In our pump's crankcase, a rod oil seal is pressed into a 72 mm bore from the front. Behind it the bore narrows to only 70 mm, which leaves a 1 mm step. The seal needs a proper seat there, and this part provides it. Each pump has three, so 900 a year.

Take the step as datum. The seal, 35 × 72 × 10 mm, should start 2 mm ahead of it. Its outer rim is 2.5 mm wide, and its open side faces back toward the oil. A 35 mm rod slides through the middle. Behind the step, a crosshead comes as close as 3.2 mm.

The seal may push back with about 500 N. Oil must reach its lip freely.

A flat washer is enough. At 71.6 mm outside it drops into the 72 mm bore by hand and still overlaps the step by at least 0.6 mm, even when it lies fully to one side. The seal's rim then rests on a flat face over nearly its full 2.5 mm, where the bare step would catch only its outermost edge.

The thickness is the 2 mm asked for. The washer lies wholly ahead of the step, so the crosshead's clearance is untouched.

The 45 mm hole leaves 5 mm all round the rod. Oil can splash through to the lip, and the washer can't touch the rod's ground surface.

It sits in oil and carries little, so mild steel S235 does, turned and zinc-plated. The edges must be free of burrs, as one could hold the seal out of square.

The part in OpenSCAD (millimetres):

```openscad
// Seal washer.

$fn = 96;

GLAND_D = 72;
STEM_D = 35;

d = GLAND_D - 0.4;
bore = STEM_D + 10;
thickness = 2;

eps = 0.01;

difference() {
    cylinder(d = d, h = thickness);
    translate([0, 0, -eps])
        cylinder(d = bore, h = thickness + 2 * eps);
}
```
